In the waist of a robot arm, this gear takes the motor's drive to the hollow input sleeve of a reducer, at a third of the motor's speed. The motor's pinion has 28 teeth, module 1.25 and 20 degrees, on an axis 70 mm away; it delivers 7.2 N m at peak, and the gear turns at up to about 910 rpm in grease. Measured upward from the sleeve's flange face, the pinion's teeth run from -2 to +15 mm. The sleeve offers a 50 mm seat, a flange 76 mm across and six M4 threads on a 64 mm circle. A ball bearing's inner ring, 50 mm in the bore and about 55 mm over its shoulder, must rest on the gear at +20 mm, where the housing's roof also lies. The housing is 114 mm across inside, and 300 gears are needed a year.

A third of the speed against 28 teeth means 84 teeth, and 1.25 x (84 + 28) / 2 gives the 70 mm. The tips are 107.5 mm across, which leaves 3.25 mm to the housing.

The peak tooth force is 7.2 N m / 17.5 mm = 410 N. On a face 14 mm wide that bends a tooth to about 54 MPa, so wear decides the material: 16MnCr5, turned from tube, hobbed and case hardened. The bore is ground afterwards, because hardening moves it and it centres the teeth. The face stays inside the pinion's width, so small errors in height don't matter.

Six 4.5 mm holes take M4 screws into the sleeve's flange. Their heads end at +18 mm, 2 mm under the roof. A hub 54 mm across rises to +20 mm and carries the bearing; it is narrow enough to touch the inner ring only.

The model, in CadQuery:

```python
"""Centre gear. The sleeve's flange face, the brief's zero for heights, lies at z = 160."""

import math
import cadquery as cq

LEAD = 0.5  # lead-in chamfers
CLEAR = {2.5: 2.9, 3: 3.4, 4: 4.5, 5: 5.5, 6: 6.6, 8: 9}
J1_SLEEVE_D = 50
GEAR_MODULE = 1.25
WHEEL_TEETH = 84
BACKLASH = 0.08
WHEEL_Z = (160, 174)
WHEEL_CIRCLE = 62
CASE_ROOF = 180


def polar(r, angle):
    return r * math.cos(math.radians(angle)), r * math.sin(math.radians(angle))


def tip_radius(teeth):
    return GEAR_MODULE * (teeth / 2 + 1)


def tooth_gaps(teeth, z, height):
    """The gaps of an involute spur gear of 20 degrees; a tooth stands on +x."""
    pitch, angle = GEAR_MODULE * teeth / 2, math.radians(20)
    base, root, top = pitch * math.cos(angle), pitch - 1.25 * GEAR_MODULE, tip_radius(teeth) + 0.2
    involute = lambda a: math.tan(a) - a
    half = lambda r: math.degrees(math.pi / teeth / 2 + BACKLASH / pitch / 2 - involute(angle) + involute(math.acos(min(base / r, 1))))
    low = max(base, root + 0.3 * GEAR_MODULE)
    middle = (low + top) / 2
    foot = half(low) - math.degrees(0.3 * GEAR_MODULE / root)
    gap = (
        cq.Workplane("XY")
        .moveTo(*polar(root, foot))
        .lineTo(*polar(low, half(low)))
        .threePointArc(polar(middle, half(middle)), polar(top, half(top)))
        .lineTo(*polar(top, -half(top)))
        .threePointArc(polar(middle, -half(middle)), polar(low, -half(low)))
        .lineTo(*polar(root, -foot))
        .close()
        .extrude(height)
        .val()
    )
    return (
        cq.Workplane("XY", origin=(0, 0, z))
        .polarArray(0, 180 / teeth, 360, teeth)
        .eachpoint(lambda loc: gap.moved(loc), True)
    )


bore = J1_SLEEVE_D / 2
tip = tip_radius(WHEEL_TEETH)
wheel_height = WHEEL_Z[1] - WHEEL_Z[0]

CENTRE_GEAR = [
    (bore, CASE_ROOF - LEAD),
    (bore + LEAD, CASE_ROOF),
    (27, CASE_ROOF),
    (27, WHEEL_Z[1] + 0.7),
    (27 + 0.7, WHEEL_Z[1]),
    (tip, WHEEL_Z[1]),
    (tip, WHEEL_Z[0]),
    (bore + LEAD, WHEEL_Z[0]),
    (bore, WHEEL_Z[0] + LEAD),
]

screws = (
    cq.Workplane("XY", origin=(0, 0, WHEEL_Z[0]))
    .polarArray((WHEEL_CIRCLE + 2) / 2, 0, 360, 6)
    .circle(CLEAR[4] / 2)
    .extrude(wheel_height)
)

result = (
    cq.Workplane("XZ")
    .polyline(CENTRE_GEAR)
    .close()
    .revolve(360, (0, 0), (0, 1))
    .cut(screws)
    .cut(tooth_gaps(WHEEL_TEETH, WHEEL_Z[0], wheel_height))
)
```
